- This rod carries a piston's push to a gripper jaw, and also helps to guide the jaw.
- Datum: the jaw's inner face; distances inboard, closed. Stroke 20 mm outward.
- Jaw: the rod's shoulder meets a washer at 0. The nut seats 6 mm outboard, with a 1 mm spring washer under an M6 nut 5.2 high.
- Cover: 5 to 14, with a 10 mm bush and a rod seal from 5 to 7.7. The rod must be smooth there at every position.
- Piston: 6 thick, from 35 to 41, with a 7 mm H7 hole. No air may pass between rod and piston.
- Tail rod beyond it: a 7 mm bore 6.5 deep, then M6 thread to 15 deep. It must stay in line with this rod and clamp the piston.
- A spanner must be able to hold the rod at its jaw end.
- Thrust 89 N either way; dusty air; 4,000 a year.

A 9.95 mm bar of stainless 303 is threaded at both ends, ground and hard chromed for the seal and bush. Its plain length is 35 mm, from jaw to piston.

Beyond the shoulder a 6.98 mm pilot, 10 mm long, passes through the piston and 4 mm into the tail rod. It keeps the two rods in line, which the thread alone can't do. An M6 thread behind it draws them together. At 3 N·m it pulls with about 2.5 kN, or 125 MPa in the thread's 20 mm²; the 89 N of thrust hardly adds to that.

A groove in the pilot at the piston's mid-thickness, 1.5 mm wide, takes a 1 mm O-ring that seals the piston's hole.

The spanner flats are 8 mm across and 4 mm long. They run out at 45° just before the cover at 5 mm, so the closed rod is round under its seal, and the ramps spare the seal as it is fitted.

The model, in build123d:

```python
"""Piston rod. The jaw's shoulder lies at z = 0 with the stud above it."""

import math
from build123d import *

M6 = 6
EDGE = 0.3  # broken edges
CONE_ANGLE = 30
BODY_L = 60
END = BODY_L / 2
OPEN_PORT_X = -12.5
CLOSE_PORT_X = 17.5
STROKE = 20  # of each jaw
JAW_GAP = 0.5  # to the body, closed; a squashed damper and the tolerances take up to 0.4 of it
JAW_X = END + JAW_GAP
STUD_L = 13.8
NOSE_L = 2
HEAD_COVER_X = CLOSE_PORT_X - NOSE_L / 2  # inner face; the rod's spanner flats stay outside the seal's air lip
TAIL_COVER_X = OPEN_PORT_X + NOSE_L / 2  # it lies deeper, so that the tail rod never leaves its seal
O_DEPTH = 0.8
O_WIDTH = 1.5
DAMPER_T = 1.5
DAMPER_SUNK = 0.5
DAMPER_PROUD = DAMPER_T - DAMPER_SUNK
ROD_D, ROD_PLAY = 10, 0.05  # f8 with the chrome
ROD_FLATS, ROD_FLAT_L = 8, 4  # they run out at 45 degrees, to spare the seal as it is fitted
PISTON_X = TAIL_COVER_X + DAMPER_PROUD  # closed, the piston lies on the tail damper
SHOULDER_X = HEAD_COVER_X - DAMPER_PROUD - STROKE  # open, it lies on the head damper
ROD_L = JAW_X - SHOULDER_X
PISTON_L = SHOULDER_X - PISTON_X
PILOT_D, PILOT_L, PILOT_PLAY = 7, 10, 0.02  # H7/g6 through the piston and 4 into the tail rod: it holds the rod's halves in line
SPIGOT_L = 19
UP = (Align.CENTER, Align.CENTER, Align.MIN)
DOWN = (Align.CENTER, Align.CENTER, Align.MAX)


def tan(degrees):
    return math.tan(math.radians(degrees))


def cone(wide, narrow):
    """Length of a lead-in between two diameters."""
    return (wide - narrow) / 2 / tan(CONE_ANGLE)


def rims(builder, d, z=None):
    """The round edges of diameter d, at height z if one is given."""
    edges = builder.edges().filter_by(GeomType.CIRCLE).filter_by(lambda e: abs(2 * e.radius - d) < 1e-4)
    return edges if z is None else edges.filter_by(lambda e: abs(e.arc_center.Z - z) < 1e-4)


r, pilot = (ROD_D - ROD_PLAY) / 2, PILOT_D - PILOT_PLAY
with BuildPart() as rod:
    Cylinder(r, ROD_L, align=DOWN)
    chamfer(rims(rod, 2 * r), EDGE)
    Cylinder(M6 / 2, STUD_L, align=UP)
    Cylinder(M6 / 2, ROD_L + SPIGOT_L, align=DOWN)
    chamfer(rims(rod, M6, STUD_L) + rims(rod, M6, -ROD_L - SPIGOT_L), 2 * EDGE)
    Cylinder(pilot / 2, ROD_L + PILOT_L, align=DOWN)
    with Locations((0, 0, -ROD_L - PILOT_L)):
        Cone(M6 / 2, pilot / 2, cone(pilot, M6), align=DOWN)
    with BuildSketch(Plane.XY.offset(-ROD_L - PISTON_L / 2)):  # groove for the O-ring inside the piston
        Circle(r)
        Circle(PILOT_D / 2 - O_DEPTH, mode=Mode.SUBTRACT)
    extrude(amount=O_WIDTH / 2, both=True, mode=Mode.SUBTRACT)
    with BuildSketch(Plane.YZ):  # spanner flats
        Polygon((ROD_FLATS / 2, 0), (ROD_FLATS / 2, -ROD_FLAT_L), (ROD_D, ROD_FLATS / 2 - ROD_D - ROD_FLAT_L), (ROD_D, 0), align=None)
        mirror(about=Plane.YZ)
    extrude(amount=ROD_D, both=True, mode=Mode.SUBTRACT)

result = rod.part
```
